A film-sealed microplate stands upright in a rotor bay and would fall toward the axis at rest; a light spring has to hold it outward without harming the film it presses on. From the rotor axis and the bay's floor, the plate's film side lies 40 to 46 mm out, depending on the plate, and the plate slides in from above, past the spring. The spring is fixed under a seat 104 mm up by two 2.9 mm screws, 26 mm out and 4.5 mm either side of the centre line; it also spins at 2,500 rpm with the bay empty, and 6,000 are needed a year.

A strip of hard 301 stainless, 0.4 mm thick, is cut and bent: flat under the seat, then down and outward for 44 mm. The slope lets a plate coming from above push the arm aside by itself.

The first bend is made 3 degrees more open than it sits, which is 2.3 mm at the knee. That presses the common 15.5 mm plate with roughly 1 N. The deepest plate bends it by 7.8 mm: 1.5 × 190,000 × 0.4 × 7.8 / 44² = 460 MPa for an even strip, about half the yield of hard strip.

With the bay empty, the arm's own mass bends it outward. So it tapers from 16 mm at the root to 7 mm at the knee, where weight counts most; I estimate 270 MPa at speed. The film meets only the knee's 2 mm outer radius, as the tip turns back toward the axis.

The part in build123d (millimetres):

```python
"""Spring arm, drawn as it sits against a 15.5 mm plate; it is made with its first bend 3 degrees more open.

The rotor's axis is z, and the bay's floor lies at z = 32.5.
"""

from build123d import *

SIDES = (1, -1)
BAY_OUT = 61
DISC_T = 2
TOP_Z = 144.5
UNDER_Z = TOP_Z - DISC_T
STRIP_T, STRIP_R = 0.4, 1.6
CLIP_W, CLIP_TIP, CLIP_LAND = 16, 7, 3  # it tapers between its bends, so that its own mass bends it little while it spins
CLIP_Z = UNDER_Z - 6
CLIP_HOLE = 3.2
CLIP_SCREWS = [(26, s * 4.5) for s in SIDES]
CLIP = [(22, CLIP_Z - 0.2), (33.5, CLIP_Z - 0.2), (45.4, 92), (43.5, 87)]


def strip(corners, width):
    with BuildPart() as bent:
        with BuildSketch(Plane.XZ):
            for side in (Side.LEFT, Side.RIGHT):
                with BuildLine():
                    FilletPolyline(*corners, radius=STRIP_R + STRIP_T / 2)
                    offset(amount=STRIP_T / 2, side=side)
                make_face()
        extrude(amount=width / 2, both=True)
    return bent.part


_, root, knee, end = (z for _, z in CLIP)
with BuildPart() as arm:
    add(strip(CLIP, CLIP_W))
    with BuildSketch(Plane.YZ):
        Polygon((CLIP_W / 2, root - CLIP_LAND), (CLIP_TIP / 2, knee + CLIP_LAND), (CLIP_TIP / 2, end - 1), (CLIP_W, end - 1), align=None)
        mirror(about=Plane.YZ)
    extrude(amount=BAY_OUT, mode=Mode.SUBTRACT)
    with Locations(*[(x, y, CLIP_Z) for x, y in CLIP_SCREWS]):
        Hole(CLIP_HOLE / 2)

result = arm.part
```
